A short roller rail feeds oily 5 kg steel sheets into a press die by hand. It has two side plates, 22 mm apart, and this is one of them. Between the plates run six rollers, 32 mm across, on axles with 6 mm ends that are riveted over. A 22 mm square post is welded between the plates, with its top 17 mm below the level rollers' axes; the rail must reach about 190 mm out from it. When stowed, the plates rest on a 30 mm square sleeve, 42 mm below those axes. The sheet's front edge may arrive 15 mm low, and any one roller may carry all 50 N. We make 80 a year.

Both plates can be the same flat part, so I laser cut it from 4 mm S235.

Roller holes are 6.2 mm, at 47 mm pitch, which leaves 15 mm between rollers. Four lie level, the first 59 mm behind the post. The last two follow a 12° droop, which puts the outermost 19.5 mm lower, so a low edge climbs on instead of butting.

The top edge is 9 mm above the axles, and the rollers stand 7 mm proud of it. The ends stop 13 mm past the last axles, so there too the sheet meets a 16 mm radius first.

A tab, 30 mm wide, goes down to 42 mm. It overlaps the post by 25 mm for the weld, and its foot sits on the sleeve. Half the load on the last roller bends the 35 mm deep plate with about 5 MPa.

The model, in build123d:

```python
"""Rail cheek. Side plate of a rail; its last two rollers droop to meet the blank."""

from math import cos, radians, sin, tan
from build123d import *

MOUNT_Z = 365
SLEEVE_L = 60
RAIL_Z = 437
ROLLER_PITCH = 47
TENON_HOLE = 6.2
FIRST_ROLLER = -59
DROOP = 12
CHEEK_T = 4
CHEEK_UP = 9
CHEEK_DOWN = 26
CHEEK_END = 13
SLEEVE_TOP = MOUNT_Z + SLEEVE_L / 2
TAB_W, TAB_DOWN = 30, RAIL_Z - SLEEVE_TOP  # each cheek's tab is welded to the post, and parks on the sleeve
DOWN = (Align.CENTER, Align.CENTER, Align.MAX)


def on(seats, points, lift=0):
    return [seat * Pos(x, y, lift) for seat in seats for x, y in points]


BEND_ROLLER = FIRST_ROLLER + 3 * ROLLER_PITCH
ROLLERS = [(FIRST_ROLLER + k * ROLLER_PITCH, 0) for k in range(4)]
ROLLERS += [(BEND_ROLLER + k * ROLLER_PITCH * cos(radians(DROOP)), -k * ROLLER_PITCH * sin(radians(DROOP))) for k in (1, 2)]


def bore(mouths, d, depth):
    with Locations(*mouths):
        Cylinder(d / 2, depth, align=DOWN, mode=Mode.SUBTRACT)


knee, tail = tan(radians(DROOP / 2)), 2 * ROLLER_PITCH + CHEEK_END
c, s = cos(radians(DROOP)), sin(radians(DROOP))
edge = lambda h: [(FIRST_ROLLER - CHEEK_END, h), (BEND_ROLLER + h * knee, h), (BEND_ROLLER + tail * c + h * s, h * c - tail * s)]
with BuildPart() as cheek:
    with BuildSketch() as flat:
        Polygon(*edge(-CHEEK_DOWN), *edge(CHEEK_UP)[::-1], align=None)
        Rectangle(TAB_W, TAB_DOWN, align=(Align.CENTER, Align.MAX))
        fillet(flat.vertices(), 3)
    extrude(amount=CHEEK_T)
    bore(on([Pos()], ROLLERS, CHEEK_T), TENON_HOLE, CHEEK_T)

result = cheek.part
```
